The camera head turns endlessly on a 12 mm upright shaft above the foredeck. Design the fixed housing that carries this shaft and keeps water out.

Heights are from the deck's top face. The deck is 3.5 mm thick, with a 25.5 mm hole. Below it hangs the drive's plate, with a 25 mm seat 2.1 mm deep that must be centred on the shaft, and four equally spaced M6 threads on an 80 mm circle. The shaft has a shoulder facing down at 17, and above it a 15 mm sealing diameter. Use two 12 x 21 x 5 mm bearings and a 15 x 24 x 5 mm lip seal. The turning head starts at 27.

The head weighs about 1.1 kg, centred near 92. In the van it sees 3 g, so 32 N sideways. Rain, spray and sun. Sixty a year.

Bearing alignment and centring of the drive decide this part, so it is turned from aluminium 6061-T6 with both bearing seats in one 20.99 mm bore. The bore ends in a shoulder at 17; bearings and spacer go in from below, and the drive's plate closes it.

A spigot of 24.97 mm runs down through the deck into the plate's seat. It centres the worm drive on the shaft, which the loose hole in a formed deck couldn't do. The spigot also makes room for the lower bearing, so the two stand 17.6 mm apart between centres. The side load then puts 32 x 77.5 / 17.6 = 141 N on the lower one and 173 N on the upper.

Above the shoulder, a 24 mm seat takes the lip seal. The body ends at 26, 1 mm below the turning head. A 96 mm flange, 4.5 thick, spreads the load over the deck. It is bedded in polyurethane sealant, which also fills the screw holes and keeps water out of the deck's hole. Powder coating protects the outside.

CAD program (build123d, mm):

```python
"""Pedestal."""

import math
from build123d import *

WALL = 3.5
PEDESTAL_FLANGE = 4.5
PEDESTAL_BOLTS = 80
PAN_BEARING_TOP = 17
PEDESTAL_TOP = 26
PILOT_D, PILOT_DEEP = 25, 2.1  # the pedestal's spigot passes the deck and centres the pan plate
PEDESTAL_FOOT, PILOT_R = -WALL - PILOT_DEEP, PILOT_D / 2 - 0.015
PEDESTAL = [(11, PEDESTAL_FOOT), (PILOT_R - 0.3, PEDESTAL_FOOT), (PILOT_R, PEDESTAL_FOOT + 0.3), (PILOT_R, 0), (47.5, 0), (48, 0.5), (48, 4), (47.5, PEDESTAL_FLANGE), (28, PEDESTAL_FLANGE), (26, 6.5), (26, 25), (25, PEDESTAL_TOP),
            (12.5, PEDESTAL_TOP), (12, 25.5), (12, 21), (9, 21), (9, PAN_BEARING_TOP), (10.495, PAN_BEARING_TOP), (10.495, PEDESTAL_FOOT + 0.5)]  # 21 K7, between a shoulder and the pan plate
UPRIGHT = (Align.CENTER, Align.CENTER, Align.MIN)
CLEAR = {2: 2.4, 3: 3.4, 4: 4.5, 5: 5.5, 6: 6.6}


def polar(radius, angle):
    return radius * math.cos(math.radians(angle)), radius * math.sin(math.radians(angle))


def circle_of(diameter, count, start=45):
    return [polar(diameter / 2, start + k * 360 / count) for k in range(count)]


def rod(d, z0, z1, mode=Mode.ADD):
    with Locations((0, 0, min(z0, z1))):
        Cylinder(d / 2, abs(z1 - z0), align=UPRIGHT, mode=mode)


def bore(d, z0, z1):
    rod(d, z0, z1, Mode.SUBTRACT)


def turn(profile, mode=Mode.ADD):
    """Revolves a list of (radius, z) about z."""
    with BuildSketch(Plane.XZ) as sketch:
        Polygon(*profile, align=None)
    revolve(sketch.sketch, Axis.Z, mode=mode)


with BuildPart() as pedestal:
    turn(PEDESTAL)
    with Locations(*circle_of(PEDESTAL_BOLTS, 4)):
        bore(CLEAR[6], 0, PEDESTAL_FLANGE)

result = pedestal.part
```
